- Carries the controller of a sumo robot above battery and wheels, and closes the rear.
- Datum: x from the middle, y back from the front edge, z up from the floor.
- Controller: 92 × 36, underside centred on y 73.4, z 36.5, rising 12° to the rear. M2.5 screws at x ±34, 1.5 behind and 14.5 ahead of its middle. Solder pins stand 1.9 below it; buttons are pressed near its middle.
- Side walls: inner faces x ±46.3; M2.5 screws at y/z 60/26 and 95.8/34; shelves at z 22.5 up to y 65.
- Battery: top z 28.3, y 50.7 to 71.7, pressed up with 8 N.
- Motor clamps: tops z 27, x ±19.5 to ±28.5.
- Tyres: 33.6 diameter at y 82.7, z 16.5.
- Battery socket: 10.2 × 5.2 × 10 high, at y 94.8, z 26; reached from behind by hand.
- Paired leads drop at x 0 and ±23.5, y 94.8.
- Rear limit: y 100.
- 200 a year.

So many supports at odd heights are cheapest in one print. The deck and a rear wall, 2 thick, form one PETG piece that is printed standing on the wall's outer face. Everything that juts from the deck gets a ramp toward the rear, so it needs no supports.

The plate is 1.6 thick and lies 2.4 under the controller, half a millimetre clear of the solder pins. Its slope follows the board and passes the tyres with 0.7 to spare. Four standoffs take inserts; rails at the sides and rests near the middle back the board when buttons are pressed.

Below, two ribs hold the battery down, and two stilts stand on the motor clamps, so the plate doesn't have to span the full 92.6. The two front lugs stand on the walls' shelves, and all four lugs take the side screws. The rear wall starts at z 28, which leaves the space under it open for the hand that pulls the battery's plug. Three gabled slots let the leads drop.

The part in build123d (millimetres):

```python
"""Deck. Deck and rear wall in one. It is printed standing on the wall, so all that stands out has a ramp toward the rear."""

from math import radians, tan
from build123d import *

def both(*points):
    """Each point on the left and on the right."""
    return [(side * x, *rest) for x, *rest in points for side in SIDES]


SIDES = (-1, 1)
DOWN = (Align.CENTER, Align.CENTER, Align.MAX)
WIDTH = 97
LENGTH = 99.5  # half a millimetre inside the class gauge
FLOOR_GAP = 1
BASE_T = 2
BASE_Z = FLOOR_GAP + BASE_T
PLAY = 0.2  # in all, across the battery's socket in its holder
INSERT_BORE, INSERT_HOLE = 3.2, 5  # its hole is 0.3 under the knurls, which melt into the wall
BOSS = 7  # across, round an insert
WALL_T = 2.2
SHELF_Z = 22.5
TIES = [(60, 26), (95.8, 34)]  # (y, z) of the screws into the deck
INSIDE = WIDTH / 2 - WALL_T
TYRE_D = 33
TYRE_GROWTH = 0.3
HUB_W = 20
TRACK = 79
AXLE_Y, AXLE_Z = LENGTH - TYRE_D / 2 - TYRE_GROWTH, TYRE_D / 2
ARCH_R, SKIRT_Z = TYRE_D / 2 + TYRE_GROWTH + 0.9, 28
GEARBOX_L = 13
SHAFT_L = 8
MOTOR_X = TRACK / 2 + HUB_W / 2 - SHAFT_L  # the gearbox's face
TAIL = MOTOR_X - GEARBOX_L  # the gearbox's inner end, where the motor clamp begins
CLAMP_L = 9
CLAMP_TOP = 10.5
CLAMP_X = TAIL - CLAMP_L / 2
BATTERY = (45, 21, 24)
BATTERY_Y = 61.2
PAD_T, PAD_SQUEEZE = 2, 0.7  # soft open-cell foam, about 8 N
BATTERY_Z = BASE_Z + PAD_T - PAD_SQUEEZE
BATTERY_TOP = BATTERY_Z + BATTERY[2]
POWER_PLUG = (10.2, 5.2, 10)
POWER_PLUG_Z = 26
BOARD_SIZE = (92, 36, 1.6)
BOARD_TILT = 12
BOARD = Location((0, 73.4, 36.5), (BOARD_TILT, 0, 0))
BOARD_HOLES = both((34, 1.5), (34, -14.5))
MOTOR_TERMINAL_X = 23.5
DECK_T, STANDOFF, RAIL_W, RIB_W, RIB_X = 1.6, 2.4, 2, 8, 14
REST_X, REST_BACK, STILT = 4.5, -4, 4
REAR_T, REAR_TOP = 2, 41
REAR_Y = LENGTH - REAR_T
DECK_INSERTS = [Location((side * INSIDE, *tie), (0, side * 90, 0)) for tie in TIES for side in SIDES]
WIRE_Y = 94.8  # where the leads drop behind the controller
WIRE_SLOTS, WIRE_SLOT_W = (-MOTOR_TERMINAL_X, 0, MOTOR_TERMINAL_X), 8


def below_board(y, depth):
    """(y, z) in the robot of a place under the controller."""
    return tuple((BOARD * Pos(0, y, -depth)).position)[1:]


front, under = -BOARD_SIZE[1] / 2, STANDOFF + DECK_T
top_edge, low_edge = below_board(front, STANDOFF), below_board(front, under)
level = lambda edge, y: (y, edge[1] + (y - edge[0]) * tan(radians(BOARD_TILT)))
ramp = lambda y, z: level(low_edge, y + (level(low_edge, y)[1] - z) / (1 - tan(radians(BOARD_TILT))))
lug_back, pack_back, clamp_top = TIES[0][0] + BOSS / 2, BATTERY_Y + BATTERY[1] / 4, AXLE_Z + CLAMP_TOP
with BuildPart() as deck:
    with Locations((0, LENGTH, SKIRT_Z)):  # rear wall; under it, finger and thumb reach the battery's plug between the wheels
        Box(2 * INSIDE, REAR_T, REAR_TOP - SKIRT_Z, align=(Align.CENTER, Align.MAX, Align.MIN))
    with BuildSketch(Plane.YZ):
        Polygon(low_edge, level(low_edge, REAR_Y), level(top_edge, REAR_Y), top_edge, align=None)
    extrude(amount=INSIDE, both=True)
    for side in SIDES:
        with BuildSketch(Plane.YZ.offset(side * (INSIDE - BOSS / 2))):  # lugs for the side walls
            Polygon(low_edge, (low_edge[0], SHELF_Z), (lug_back, SHELF_Z), ramp(lug_back, SHELF_Z), align=None)
            with Locations(TIES[1]):
                Rectangle(BOSS, BOSS)
            with Locations((AXLE_Y, AXLE_Z)):
                Circle(ARCH_R, mode=Mode.SUBTRACT)
        extrude(amount=BOSS / 2, both=True)
        with BuildSketch(Plane.YZ.offset(side * RIB_X)):  # ribs that hold the battery down
            Polygon(low_edge, (low_edge[0], BATTERY_TOP), (pack_back, BATTERY_TOP), ramp(pack_back, BATTERY_TOP), align=None)
        extrude(amount=RIB_W / 2, both=True)
        with BuildSketch(Plane.YZ.offset(side * CLAMP_X)):  # stilts that stand on the motor clamps
            Polygon(level(low_edge, AXLE_Y - STILT), (AXLE_Y - STILT, clamp_top), (AXLE_Y, clamp_top), ramp(AXLE_Y, clamp_top), align=None)
        extrude(amount=STILT / 2, both=True)
        with BuildSketch(Plane.YZ.offset(side * (INSIDE - RAIL_W / 2))):  # rails under the terminal rows
            Polygon(top_edge, below_board(STANDOFF - front, STANDOFF), below_board(-front, 0), below_board(front, 0), align=None)
        extrude(amount=RAIL_W / 2, both=True)
        with BuildSketch(Plane.YZ.offset(side * REST_X)):  # rests under the buttons and the USB socket
            Polygon(top_edge, below_board(REST_BACK + STANDOFF, STANDOFF), below_board(REST_BACK, 0), below_board(front, 0), align=None)
        extrude(amount=RAIL_W / 2, both=True)
    for x, y in BOARD_HOLES:
        with BuildSketch(Plane.YZ.offset(x)):
            Polygon(below_board(y - BOSS / 2, STANDOFF), below_board(y + BOSS / 2 + STANDOFF, STANDOFF), below_board(y + BOSS / 2, 0), below_board(y - BOSS / 2, 0), align=None)
        extrude(amount=BOSS / 2, both=True)
    with BuildSketch(Plane.YZ):  # holder for the battery's socket, which butts against the deck
        mouth = WIRE_Y - POWER_PLUG[1] / 2
        Polygon((mouth, SKIRT_Z), (REAR_Y, SKIRT_Z), level(low_edge, REAR_Y), level(low_edge, mouth), align=None)
    extrude(amount=POWER_PLUG[0] / 2 + REAR_T, both=True)
    with Locations((0, REAR_Y, POWER_PLUG_Z)):
        Box(POWER_PLUG[0] + PLAY, 2 * POWER_PLUG[1], POWER_PLUG[2], align=(Align.CENTER, Align.MAX, Align.MIN), mode=Mode.SUBTRACT)
    with BuildSketch(Plane.XY.offset(REAR_TOP)):  # ways for the leads, gabled to print
        for x in WIRE_SLOTS:
            left, right, eaves = x - WIRE_SLOT_W / 2, x + WIRE_SLOT_W / 2, 2 * WIRE_Y - REAR_Y + 1
            Polygon((left, eaves), (x, eaves - WIRE_SLOT_W / 2), (right, eaves), (right, REAR_Y), (left, REAR_Y), align=None)
    extrude(amount=-BOSS, mode=Mode.SUBTRACT)
    with Locations(*[BOARD * Pos(hole) for hole in BOARD_HOLES], *DECK_INSERTS):
        Cylinder(INSERT_BORE / 2, INSERT_HOLE, align=DOWN, mode=Mode.SUBTRACT)

result = deck.part
```
